This gear drives a 105 kg robot carriage along a floor rail: it must give 2 m/s from a gearbox shaft that turns at 643 rpm at most, and 1,000 N lasting from 33 N m, with peaks of 2,400 N. It sits on a 22 mm shaft, whose key is 6 mm wide, 20 mm long and stands 2.5 mm proud, between a shoulder and a circlip 22 mm away. It runs in a hardened rack of module 2 and 20° pressure angle, whose 24 mm wide face begins 3 mm from the shoulder; the gearbox is placed to suit the gear and then slides to set a mesh with 0.02 mm of play, and 300 gears are needed a year.

Speed sets the smallest gear. With 30 teeth of module 2 the pitch diameter is 60 mm, and 643 rpm gives 2.02 m/s; 29 teeth would give 1.95. The lasting thrust is then 33 / 0.03 = 1,100 N, and a much larger gear would lose it.

The gear fills the 22 mm between shoulder and circlip, so it needs no hub or spacer. It meets the rack over 19 mm, and the tooth root bears 2,400 / (19 × 2 × 0.36) = 175 MPa. The key's side bears 72 N m / 11 mm / (2.5 × 20 mm) = 131 MPa.

I hob it from 16MnCr5 and case-harden it, so that the flanks stand up to the hardened rack over a tough core. Hardening warps a gear by a few hundredths of a millimetre, more than the mesh's play allows, so I then grind the bore and, centred on it, the flanks. The bore is 22.02 mm, for a close fit on the shaft. Each tooth is thinned by only 0.01 mm, because the sliding gearbox sets the play.

The model, in build123d:

```python
"""Rail pinion."""

import math
from collections import namedtuple
from build123d import *

STOCK = 2  # left on cast faces that are machined
PITCH = {3: 0.5, 4: 0.7, 5: 0.8, 6: 1, 8: 1.25, 10: 1.5, 12: 1.75}
KEY = {8: (2, 0.8), 14: (5, 2), 16: (5, 2), 22: (6, 2.5), 25: (2, 0.8), 45: (4, 1.5)}  # DIN 6885 by shaft, smaller on the two hollow ones: width, height over the shaft
GEAR_PLAY = 0.02  # of a keyed gear on its bought shaft, filled by retaining compound
Gears = namedtuple("Gears", "module wheel pinion width hub screw backlash")  # backlash: of the module, off each tooth
RAIL_GEARS = Gears(2, 265, 30, 22, 0, (), 0.005)
GEARBOX_SHAFT = 22
Cut = namedtuple("Cut", "kind note side top floor points d other")


def spot(side, level, point=(0, 0)):
    place = list(point[:2])
    place.insert("XYZ".index(side[-1]), level)
    return Vector(*place)


def sign(side):
    return -1 if side[0] == "-" else 1


def polar(r, angle, centre=(0, 0)):
    return centre[0] + r * math.cos(math.radians(angle)), centre[1] + r * math.sin(math.radians(angle))


def oblong(u0, u1, v0, v1, r=0):
    return [(u0, v0, r), (u1, v0, r), (u1, v1, r), (u0, v1, r)]


def outline(corners, side="Z", level=0):
    """A face through corners (u, v) or (u, v, radius)."""
    points, turns = [spot(side, level, c) for c in corners], []
    for k, corner in enumerate(corners):
        p, r = points[k], corner[2] if len(corner) > 2 else 0
        a, b = (points[k - 1] - p).normalized(), (points[(k + 1) % len(points)] - p).normalized()
        half = math.acos(max(-1, a.dot(b))) / 2
        turns.append([p + a * (r / math.tan(half)), p + (a + b).normalized() * (r / math.sin(half) - r), p + b * (r / math.tan(half))] if r else [p])
    edges = []
    for turn, following in zip(turns, turns[1:] + turns[:1]):
        if len(turn) == 3:
            edges.append(Edge.make_three_point_arc(*turn))
        if (following[0] - turn[-1]).length > 1e-6:
            edges.append(Edge.make_line(turn[-1], following[0]))
    return Face(Wire(edges))


def shrunk(corners, by):
    """An anticlockwise outline moved inward."""
    points, out = [Vector(*c[:2]) for c in corners], []
    for k, corner in enumerate(corners):
        a, b = (points[k] - points[k - 1]).normalized(), (points[(k + 1) % len(points)] - points[k]).normalized()
        p = points[k] + Vector(-a.Y - b.Y, a.X + b.X) * (by / (1 + a.dot(b)))
        out.append((p.X, p.Y, corner[2] - math.copysign(1, a.cross(b).Z) * by))
    return out


def prism(axis, corners, a, b):
    return Solid.extrude(outline(corners, axis, a), spot(axis, b - a))


def block(x0, x1, y0, y1, z0, z1):
    return prism("Z", oblong(x0, x1, y0, y1), z0, z1)


def rod(axis, centre, d, a, b):
    return Solid.make_cylinder(d / 2, abs(b - a), Plane(spot(axis, min(a, b), centre), z_dir=spot(axis, 1)))


def tapped(note, side, top, floor, points, d, pitch=0):
    return Cut("tap", note, side, top, floor, points, d, pitch or PITCH[d])


def removed(cut):
    """The solids that a machined feature takes away."""
    kind, _, side, top, floor, points, d, other = cut
    if kind == "pocket" and other:
        room = prism(side, points, top, floor)
        return [room.fillet(other, room.faces().sort_by(Axis((0, 0, 0), spot(side, sign(side))))[0].edges())]
    if kind == "trim":
        return [prism(side, shrunk(points, -3 * STOCK), top, floor) - prism(side, points, top, floor)]
    if kind in ("face", "pocket"):
        return [prism(side, points, top, floor)]
    if kind == "steps":
        return [prism("Z", [*points, (points[-1][0], top), (points[0][0], top)], *other)]
    if kind == "spigot":
        return [rod(side, points[0], other, top, floor) - rod(side, points[0], d, top, floor)]
    if kind == "groove":
        r, start, end = other
        at = lambda radius, angle, centre=points[0]: spot(side, top, polar(radius, angle, centre))
        arcs = [[at(r + way * d / 2, a) for a in (start, (start + end) / 2, end)] for way in (1, -1)]
        arcs += [[at(r + d / 2, a), at(d / 2, a + turn, polar(r, a, points[0])), at(r - d / 2, a)] for a, turn in ((start, -90), (end, 90))]
        return [Solid.extrude(Face(Wire([Edge.make_three_point_arc(*arcs[k]) for k in (0, 3, 1, 2)])), spot(side, floor - top))]
    if kind in ("tap", "ream"):
        core, further = (d - other, 2 * other) if kind == "tap" else (d - 0.2, 1)
        return [rod(side, p, d, top, floor) + rod(side, p, core, floor, floor - sign(side) * further) for p in points]
    if kind in ("notch", "cone"):
        return [rod(side, p, d, top, top + sign(side)) + Solid.make_cone(d / 2, 0, abs(top - floor), Plane(spot(side, top, p), z_dir=spot(side, -sign(side)))) for p in points]
    if kind == "bore":
        mouth = Solid.make_cone(d / 2 + 0.5, d / 2, 0.5, Plane(spot(side, top, points[0]), z_dir=spot(side, -sign(side))))
        return [rod(side, points[0], d, top, floor) + mouth]
    return [rod(side, p, d, top, floor) for p in points]


def machine(cuts):
    """Takes the features off the part that is being built."""
    add([solid for cut in cuts for solid in removed(cut)], mode=Mode.SUBTRACT)


def lathe_side(steps, way, edge):
    """(r, z) along the outside (way 1) or the bore (-1) of steps (d, from z, to z), with both ends chamfered."""
    points = [(d / 2, z) for d, a, b in steps for z in (a, b)]
    (r0, z0), (r1, z1) = points[0], points[-1]
    return [(r0 - way * edge, z0), (r0, z0 + edge), *points[1:-1], (r1, z1 - edge), (r1 - way * edge, z1)]


def turned(outside, inside=(), edge=0.5):
    """The half section of a round piece about z."""
    bore = lathe_side(inside, -1, edge) if inside else [(0, outside[0][1]), (0, outside[-1][2])]
    return outline(lathe_side(outside, 1, edge) + bore[::-1], "Y")


def key_of(shaft, z0, z1, play=0):
    wide, high = KEY[shaft]
    return block(0, shaft / 2 + high + play, -wide / 2, wide / 2, z0, z1)


def set_screw_cut(size, shaft, hub_d, z):
    """The thread of a hub's set screw, opposite its key."""
    return tapped("Set screw", "-X", -hub_d / 2, 1.5 - shaft / 2, [(0, z)], size[0])


def flank(module, teeth, backlash, steps=5):
    """(radius, half angle) up an involute tooth of 20 degrees."""
    pitch, pressure = module * teeth / 2, math.radians(20)
    base, root, tip = pitch * math.cos(pressure), pitch - 1.25 * module, pitch + module
    involute = lambda r: math.tan(a := math.acos(min(1, base / r))) - a
    half = (math.pi / 2 - backlash) / teeth + involute(pitch)
    return [(r, math.degrees(half - involute(r))) for r in (root + (tip - root) * k / steps for k in range(steps + 1))]


def gear_outline(module, teeth, backlash):
    sides = [[Vector(*polar(r, 360 * k / teeth - way * a)) for r, a in flank(module, teeth, backlash)[::way]] for k in range(teeth) for way in (1, -1)]
    return Face(Wire([edge for side, following in zip(sides, sides[1:] + sides[:1]) for edge in (Edge.make_spline(side), Edge.make_line(side[-1], following[0]))]))


gears = RAIL_GEARS
teeth = RAIL_GEARS.pinion
shaft = GEARBOX_SHAFT
hub = 0

with BuildPart() as gear:
    extrude(gear_outline(gears.module, teeth, gears.backlash), gears.width, dir=(0, 0, 1))
    if hub:
        revolve(turned([(gears.hub, -hub, 1)], edge=0.3), Axis.Z)
        machine([set_screw_cut(gears.screw, shaft, gears.hub, -hub / 2)])
    revolve(outline([(0, -hub), *lathe_side([(shaft + GEAR_PLAY, -hub, gears.width)], -1, 0.3), (0, gears.width)], "Y"), Axis.Z, mode=Mode.SUBTRACT)
    add(key_of(shaft, -hub, gears.width, 0.2), mode=Mode.SUBTRACT)

result = gear.part
```
